- This member joins the foot of an upright leg to the pivot of a sprung caster arm.
- Datum: the middle of the leg's rear face, at pivot height. The leg is 30 mm square.
- The pivot axis is level and parallel to that face, 214.4 mm behind it. The pivot's middle lies 37.8 mm outboard.
- A pivot sleeve, 21.9 mm in diameter and 77.5 mm long, passes through the member.
- A plate on the leg's face begins 21 mm outboard of the datum and 21 mm above it.
- The arm swings up 6 degrees. A chassis tube lies 100 to 130 mm ahead of the pivot, its underside 32 mm above the pivot axis.
- Loads at the leg on a 30 mm step: 300 N·m sideways, 110 N·m vertically, 175 N·m of twist.
- Mud and rain.
- Needed: 100 a year, half for each side.

Twist and bending in two planes call for a closed section, so I saw it from square tube, 30 × 30 × 2.5 mm. The two bending loads together give about 410,000 / 2,250 = 180 MPa, and the twist adds 46 MPa of shear. S355 leaves a margin that a mild steel would mostly use up.

The height is limited. At 6 degrees the top of a 30 mm tube passes the chassis tube with about 3 mm to spare; a 40 mm tube would strike it.

The line from leg to pivot runs 10 degrees outboard, so one end is mitred by 10 degrees and the other stays square. The 22 mm hole for the sleeve is drilled in a jig parallel to the mitre, which sets the pivot parallel to the leg. The tube runs 22 mm past the pivot and keeps about 8 mm of wall behind the hole. Turned over, the same piece serves the other side.

The part in CadQuery (millimetres):

```python
"""Arm tube. From the foot of the drop leg back under the chassis to the pivot.

The origin is the brief's datum; z runs along the tube toward the pivot, and x points outboard.
"""

import math
import cadquery as cq

TUBE = 30
TUBE_R = 3
SWIVEL_X = 265
SWIVEL_Y = 223
ARM_WALL = 2.5
BEAM_SKEW = 15
ARM_SKEW = 10
PIVOT_Y = 510
SLEEVE_D = 22
ARM_TAIL = 22
LEG_X = 35
BEAM_RUN = SWIVEL_X - LEG_X - TUBE / 2
LEG_Y = SWIVEL_Y + BEAM_RUN * math.tan(math.radians(BEAM_SKEW))
LEG_REAR = LEG_Y + TUBE / 2


def tube_bar(size, r, length):
    """A square bar with rounded corners, from one tube width below the origin up to length."""
    return (
        cq.Workplane("XY", origin=(0, 0, -TUBE))
        .rect(size, size)
        .extrude(length + TUBE)
        .edges("|Z")
        .fillet(r)
    )


skew = math.radians(ARM_SKEW)
ARM_REACH = (PIVOT_Y - LEG_REAR) / math.cos(skew)
SLEEVE_WAY = (math.cos(skew), 0, math.sin(skew))
FOOT_WAY = (-math.sin(skew), 0, math.cos(skew))
length = ARM_REACH + ARM_TAIL

foot_plane = cq.Plane(origin=(0, 0, 0), xDir=(0, 1, 0), normal=FOOT_WAY)
hole_place = cq.Plane(origin=(0, 0, ARM_REACH), xDir=(0, 1, 0), normal=SLEEVE_WAY)

foot_waste = cq.Workplane(foot_plane).rect(2 * TUBE, 2 * TUBE).extrude(-2 * TUBE)
sleeve_hole = cq.Workplane(hole_place).circle(SLEEVE_D / 2).extrude(TUBE, both=True)

result = (
    tube_bar(TUBE, TUBE_R, length)
    .cut(tube_bar(TUBE - 2 * ARM_WALL, TUBE_R - ARM_WALL, length))
    .cut(foot_waste)
    .cut(sleeve_hole)
)
```
